- One of two facing jaws of a gripper that holds a coffee server and other handles.
- Datum: the fingertip's pivot axis. y runs along the finger, +x away from the gripped thing.
- Fingertip: a blade 14 mm wide whose flat at x = -0.7 ends at y = 34. Two 4.5 mm holes pass through it at y = 14 and 28, open at the back.
- Rubber pad, 21 × 13 × 4.5 mm, centred at y = 82, gripping face at x = -8.2.
- With the pads shut, the middle plane between the jaws is at x = -7.2.
- The jaws must also hold round handles of 25 mm that lie across them, between blade and pad.
- Force at the pad: 235 N peak.
- Splashed with coffee. 6,000 a year.

Every edge runs straight across the jaw, so one outline milled from 22 mm thick 6061-T6 makes it. Anodising stands the coffee.

The shank is 5 mm thick beside the blade, with two M4 threads for screws from the back. Its face at x = -5.7 stays 1.5 mm short of the middle plane, so only the pads meet. The pad's force pushes the shank against the blade, and bending peaks at the blade's end: 235 × 48 = 11,300 N mm on 22 × 5² / 6 = 92 mm³, or 123 MPa, about half the yield.

Above the blade the jaw bends back into a vee, with its rounded bottom at about x = 7.4 and y = 61. Two such vees centre a 25 mm handle while the pads are still about 3.5 mm apart. The tip returns to x = -3.7 as a flat seat for the pad.

The part in OpenSCAD (millimetres):

```openscad
// Jaw.

$fn = 96;

BLADE = [-0.7, 8.8];
BLADE_L = 34;
JAW_SCREWS = [14, 28];
JAW_W = 22;
JAW_FACE = -5.7;
JAW_BACK = 2.8;
JAW_ROOT = 8;
CLAW = [50, 61, 73];
CLAW_X = 15;
JAW_L = 89;
PAD_X = -3.7;  // the pad stands 2.5 before the shank
eps = 0.01;

function unit(v) = v / norm(v);

// The arc of radius r that rounds corner p between its neighbours a and b.
function rounded(a, p, b, r, steps = 24) =
    let (
        u = unit(a - p),
        v = unit(b - p),
        half = acos(u * v) / 2,
        centre = p + unit(u + v) * r / sin(half),
        start = p + u * r / tan(half) - centre,
        from = atan2(start.y, start.x),
        turn = (u.x * v.y - u.y * v.x < 0 ? 1 : -1) * (180 - 2 * half)
    )
    [for (i = [0 : steps])
        let (t = from + turn * i / steps)
        centre + r * [cos(t), sin(t)]];

module drilled(d, depth) {
    translate([0, 0, -depth - eps])
        cylinder(d = d, h = depth + 2 * eps);
}

// A shank, a V-shaped claw for round things, and a flat tip for the pad.
module jaw_outline() {
    corners = [
        [JAW_FACE, JAW_ROOT],
        [BLADE[0], JAW_ROOT],
        [BLADE[0], BLADE_L + 2],
        [JAW_BACK, BLADE_L + 6],
        [JAW_BACK, CLAW[0]],
        [CLAW_X + 2, CLAW[1]],
        [JAW_BACK, CLAW[2] + 2],
        [JAW_BACK, JAW_L],
        [PAD_X, JAW_L],
        [PAD_X, CLAW[2]],
        [CLAW_X - 6, CLAW[1]],
        [JAW_FACE, CLAW[0] - 1]
    ];
    n = len(corners);
    polygon([
        for (i = [0 : n - 1])
            let (p = corners[i])
            each (BLADE_L < p.y && p.y < JAW_L
                ? rounded(corners[(i + n - 1) % n], p, corners[(i + 1) % n], 3.2)
                : [p])
    ]);
}

difference() {
    linear_extrude(height = JAW_W, center = true)
        jaw_outline();
    for (y = JAW_SCREWS)
        translate([BLADE[0], y, 0])
            rotate([0, 90, 0])
                drilled(4, BLADE[0] - JAW_FACE);
}
```
